- Needed: 600 a year of an upright phase conductor, which feeds four plug-in drawers in a switchboard.
- Datum: x from the middle of the blade that the drawers grip, y rearward from its front edge, z from the lowest contact's middle.
- Drawer contacts at z 0, 197.5, 395 and 570. Each has two sprung leaves, 16 mm high, that grip a 5 mm blade. They press 11 mm behind its edge and reach 17 mm back. Off the blade their mouth is 7.7 mm wide.
- Feed: a flat copper link, 38.1 mm wide and centred at x -16, lies against the bar's rear at y 50.8. Two M10 bolts at z 791.5 and 821.5.
- The neighbouring phases stand 60 mm to each side. An insulating duct, made to suit the bar, supports it up to z 728.
- Current: 1,000 A steady, 50 kA for 1 s.
- Indoor air, no fans.

The contacts want a thin blade edge-on, while the link wants a flat face square to it. A drawn copper angle gives both from one section: a leg 50.8 mm deep and 5 mm thick, and a foot 31.75 mm wide.

Its area is 381 mm2. That gives 1,000 / 381 = 2.6 A/mm2 in service and 131 A/mm2 in the fault, which warms the copper by roughly 115 K in the second.

The front edge is bevelled over 5 mm to a nose of 2.4 mm, so it enters the 7.7 mm mouth with room for misalignment. The leaves press 6 mm behind the bevel, on the full 5 mm.

As the profile comes drawn to shape, the bar is only sawn to 871.5 mm and drilled with two 11 mm holes. Tin keeps the joint and the gripped faces from oxidising.

The part in CadQuery (millimetres):

```python
"""Short vertical bar. The drawers' contacts open on the bevelled edge of its long leg, and grip it.
Here y runs from the face of the switchboard's frame and z from the floor: the brief's datum lies at y 360, z 1271.5, which is 2 below the plug's middle (PLUG_Z)."""

import cadquery as cq

GAP = 2.5
STACK_TOP = 1928
MEDIUM = 172.5
LARGE = 195
SHORT_STACK = (MEDIUM, MEDIUM, LARGE, LARGE)
FRONT_DROP = 4
PLUG_Z = 84
BAR_W = 50.8
BAR_T = 5
BAR_NOSE = (1.3, 5)  # the bevels on which the drawers' contacts open
DROP_FOOT = 31.75
DROP_Y = 360
DROP_TOP = 2110
NUT_PLATE_L, LINK_OFFSET, LINK_BOLTS = 64, -16, ((0, 15), (0, -15))
LINK_JOINT_Z = DROP_TOP - NUT_PLATE_L / 2
LINK_BOLT_ZS = [LINK_JOINT_Z + z for _, z in LINK_BOLTS]


def shelves(stack):
    """The height of each shelf's upper face, from the top down."""
    return [STACK_TOP + GAP + FRONT_DROP - sum(size + GAP for size in stack[:n + 1]) for n in range(len(stack))]


def drop_section():
    """(x, y) of the drawn copper angle."""
    half, back, (bevel, nose) = BAR_T / 2, DROP_Y + BAR_W, BAR_NOSE
    return [(-half, DROP_Y + nose), (bevel - half, DROP_Y), (half - bevel, DROP_Y), (half, DROP_Y + nose),
            (half, back), (half - DROP_FOOT, back), (half - DROP_FOOT, back - BAR_T), (-half, back - BAR_T)]


stack = SHORT_STACK

back = DROP_Y + BAR_W
bottom = shelves(stack)[-1] + PLUG_Z - 35
bar = cq.Workplane("XY", origin=(0, 0, bottom)).polyline(drop_section()).close().extrude(DROP_TOP - bottom)
bolt_holes = (
    cq.Workplane("XZ", origin=(0, back, 0))
    .pushPoints([(LINK_OFFSET, z) for z in LINK_BOLT_ZS])
    .circle(11 / 2)
    .extrude(BAR_T)
)

result = bar.cut(bolt_holes)
```
